- Carries a small sensing dog on the side of a grinder's sliding table. The dog tells the control when the wheel is at the dressing diamond.
- Datum: a point on the centreline of the table's 10 mm T-slot, at the side face. The slot's lip is 10 mm deep.
- A sheet cover slides along the same side, over the slot. Its outer face lies 2.5 mm out, and its edge comes within 21 mm to the right of the datum.
- The dog is 40 mm long, with a tongue 9.9 mm wide and 2.5 mm high. Its seat lies 19 mm out and 4 mm below the slot's centreline. An M6 screw in a slot lets it shift 10 mm either way; its middle must reach any place from 45 to 125 mm right.
- Room: 14 mm to the left, 18 mm down, 34 mm out.
- Sensing is contactless, so there is no working force. The table runs at up to 6 m/min, in oil and coolant.
- 20 a year.

The dog has to sit where the sliding cover hides the T-slot, so I hold it on an arm that is fixed clear of the cover and reaches along outside it.

- **Foot:** it holds the arm 5 mm off the table, which leaves 2.5 mm between arm and cover. It ends 12 mm right of its bolt, 9 mm short of the cover's nearest edge.
- **Fixing:** one M8 screw into a T-nut. A 9.9 mm tongue, 3 mm high, sits in the slot and stops the arm from turning about that screw.
- **Dog's seat:** a groove 10 mm wide and 3 mm deep keeps the dog level. Four M6 threads stand at 55, 75, 95 and 115 mm. With the dog's own 10 mm either way, they cover 45 to 125 mm without a gap.
- **Section:** 14 x 24 mm. Under the groove 11 mm is left for thread.

It is milled from C45 and blackened. At 20 a year, standard cutters do it without special tooling.

The part in build123d (millimetres):

```python
"""Dog arm."""

import math
from build123d import *

X, Y, Z = Vector(1, 0, 0), Vector(0, 1, 0), Vector(0, 0, 1)
ADD, CUT = Mode.ADD, Mode.SUBTRACT
STANDING = (Align.CENTER, Align.CENTER, Align.MIN)
PITCH = {3: 0.5, 4: 0.7, 5: 0.8, 6: 1, 8: 1.25, 10: 1.5, 12: 1.75, 16: 2}
CLEARANCE = {3: 3.4, 4: 4.5, 5: 5.5, 6: 6.6, 8: 9, 10: 11, 12: 13.5}
COUNTERBORE = {3: 6.5, 4: 8, 5: 10, 6: 11, 8: 15, 10: 18, 12: 20}
CAP_HEAD = {3: (5.5, 2.5), 4: (7, 3), 5: (8.5, 4), 6: (10, 5), 8: (13, 6), 10: (16, 8), 12: (18, 10)}  # across, key
BUTTON_HEAD = {3: (5.7, 1.65, 2), 4: (7.6, 2.2, 2.5), 5: (9.5, 2.75, 3), 6: (10.5, 3.3, 4)}  # across, high, key
HEXAGON = {6: (10, 4, 5.2), 8: (13, 5.3, 6.8), 10: (16, 6.4, 8.4), 12: (18, 7.5, 10.8)}  # flats, head, nut
CAP = "ISO4762"
BUTTON = "ISO7380"
HEX = "ISO4017"


def facing(at, way, across=None):
    """A place whose z points along way, and whose x points along across."""
    way = Vector(way)
    return Plane(at, x_dir=across or (Y * way.X if abs(way.X) > 0.99 else X), z_dir=way).location


def both(half, middle=0):
    return (middle - half, middle + half)


def polar(radius, angle, centre=(0, 0)):
    return (centre[0] + radius * math.cos(math.radians(angle)), centre[1] + radius * math.sin(math.radians(angle)))


class Screws:
    """Like screws of one joint: places under their heads, the way the heads look, and the grip down to the tapped face."""

    def __init__(self, kind, d, length, way, grip, places):
        self.kind, self.d, self.length, self.way, self.grip, self.places = kind, d, length, way, grip, places
        self.standard = f"{kind} M{d}x{length}"

    def seats(self, frame=Location(), down=0):
        return [frame * facing(at, self.way) * Pos(0, 0, -down) for at in self.places]

    def clear(self, frame=Location(), sunk=0):
        """Drills the clearance holes, with counterbores if the heads are sunk."""
        r, wide = CLEARANCE[self.d] / 2, COUNTERBORE[self.d] / 2
        top = [(0, r), (0, wide), (sunk, wide), (sunk, 0)] if sunk else [(0, r), (0, 0)]
        sink([(-self.grip, 0), (-self.grip, r), *top], self.seats(frame))

    def tap(self, frame=Location(), through=0):
        add(self.tapped(frame, through), mode=CUT)

    def tapped(self, frame, through=0):
        """The tapped holes, through a wall, or blind: two pitches past the tip, and drilled two more."""
        r, pitch = self.d / 2, PITCH[self.d]
        deep = through or math.ceil(self.length - self.grip + 2 * pitch)
        core = [(-deep, 0)] if through else [(-deep, r - pitch / 2), (-deep - 2 * pitch, r - pitch / 2), (-deep - 2 * pitch, 0)]
        return holes([(0, 0), (0, r), (-deep, r), *core], self.seats(frame, self.grip))

    def piece(self):
        return make_screw(self.kind, self.d, self.length)

    def copies(self, *frames):
        return copies(self.piece(), [seat for frame in frames for seat in self.seats(frame)])


T_SLOT = (10, 10, 16, 18)
DOG_ARM_SIZE = ((-12, 127), (-19, -5), (-16, 8))
DOG_ARM_FOOT = 12
DOG_PITCH = 20
DOG_TONGUE = 3
DRESS_SEATS = [Pos(x, DOG_ARM_SIZE[1][0], sum(DOG_ARM_SIZE[2]) / 2) for x in range(55, 116, DOG_PITCH)]  # with the dog's own shift of 10 either way, they cover 45 to 125
DOG_GROOVE = ((DOG_ARM_FOOT + 6, DOG_ARM_SIZE[0][1] + 10), (DOG_ARM_SIZE[1][0], DOG_ARM_SIZE[1][0] + DOG_TONGUE), both(T_SLOT[0] / 2, sum(DOG_ARM_SIZE[2]) / 2))
DRESS_DOG_SCREW = Screws(CAP, 6, 20, -Y, 7 + DOG_TONGUE, [(0, -7, 0)])
DOG_SCREW = Screws(CAP, 8, 35, -Y, 19, [(0, -19, 0)])


def copies(piece, places, frame=Location()):
    return [frame * place * piece for place in places]


def outline(points):
    """A sketch through the corners (u, v) or (u, v, radius)."""
    area = sum(a[0] * b[1] - b[0] * a[1] for a, b in zip(points, [*points[1:], points[0]]))
    with BuildSketch() as sketch:
        Polygon(*[p[:2] for p in (points if area > 0 else points[::-1])], align=None)
        for u, v, *radius in points:
            if radius and radius[0]:
                fillet(sketch.vertices().sort_by_distance((u, v, 0))[0], radius[0])
    return sketch.sketch


def prism(shape, axis, span, mode=ADD):
    """Extrudes corners or a sketch over a span of an axis; (u, v) are (y, z) on X, (x, z) on Y and (x, y) on Z."""
    plane = Plane.YZ if axis is X else Plane.XZ if axis is Y else Plane.XY
    sketch = outline(shape) if isinstance(shape, list) else shape
    extrude(Pos(axis * min(span)) * plane.location * sketch, amount=abs(span[1] - span[0]), dir=axis, mode=mode)


def block(xs, ys, zs, mode=ADD, r=0, axis=Z):
    """A block between these limits; its edges along the axis have radius r."""
    us, vs, span = (ys, zs, xs) if axis is X else (xs, zs, ys) if axis is Y else (xs, ys, zs)
    prism(oblong(us, vs, r), axis, span, mode)


def oblong(us, vs, r=0):
    return [(us[0], vs[0], r), (us[1], vs[0], r), (us[1], vs[1], r), (us[0], vs[1], r)]


def boss(d, places, way, length, mode=ADD):
    """Cylinders from a point, or from each of a list, along a way."""
    with Locations(*[Plane(at, z_dir=way).location for at in (places if isinstance(places, list) else [places])]):
        Cylinder(d / 2, length, align=STANDING, mode=mode)


def bore(d, places, way, depth):
    boss(d, places, way, depth, CUT)


def turn(profile, axis=Z, mode=ADD, at=(0, 0, 0)):
    """Revolves the corners (place along the axis, radius[, fillet]) about the axis through at."""
    plane = Plane(at, x_dir=axis, z_dir=Y if axis is Z else Z)
    revolve(plane.location * outline(profile), Axis(at, axis), mode=mode)


def holes(profile, places):
    with BuildPart() as hole:
        turn(profile)
    return copies(hole.part, places)


def sink(profile, places):
    """Cuts a stepped hole at each place."""
    add(holes(profile, places), mode=CUT)


def hexagon(flats, axis, span, mode=ADD, centre=(0, 0)):
    prism([polar(flats / math.sqrt(3), 60 * k, centre) for k in range(6)], axis, span, mode)


def make_screw(kind, d, length):
    with BuildPart() as screw:
        shank = [(-length, 0), (-length, 0.4 * d), (0.1 * d - length, d / 2), (0, d / 2)]
        if kind == CAP:
            across, key = CAP_HEAD[d]
            turn([*shank, (0, across / 2), (0.9 * d, across / 2), (d, 0.45 * across), (d, 0)])
            hexagon(key, Z, (0.45 * d, d), CUT)
        elif kind == BUTTON:
            across, high, key = BUTTON_HEAD[d]
            turn([*shank, (0, across / 2), (0.15 * high, across / 2), (0.65 * high, 0.39 * across), (high, 0.25 * across), (high, 0)])
            hexagon(key, Z, (0.4 * high, high), CUT)
        else:
            turn([*shank, (0, 0)])
            if kind == HEX:
                hexagon(HEXAGON[d][0], Z, (0, HEXAGON[d][1]))
            else:
                hexagon(d / 2, Z, (-0.4 * d, 0), CUT)
    return screw.part


xs, (front, back), zs = DOG_ARM_SIZE
with BuildPart() as arm:
    block(*DOG_ARM_SIZE)
    block((xs[0], DOG_ARM_FOOT), (back, 0), zs)
    block((xs[0], DOG_ARM_FOOT), (0, DOG_TONGUE), both(T_SLOT[0] / 2 - 0.05))
    block(*DOG_GROOVE, CUT, 4, Y)
    bore(CLEARANCE[DOG_SCREW.d], (0, front, 0), Y, DOG_TONGUE - front)
    for seat in DRESS_SEATS:
        DRESS_DOG_SCREW.tap(seat, back - front)

result = arm.part
```
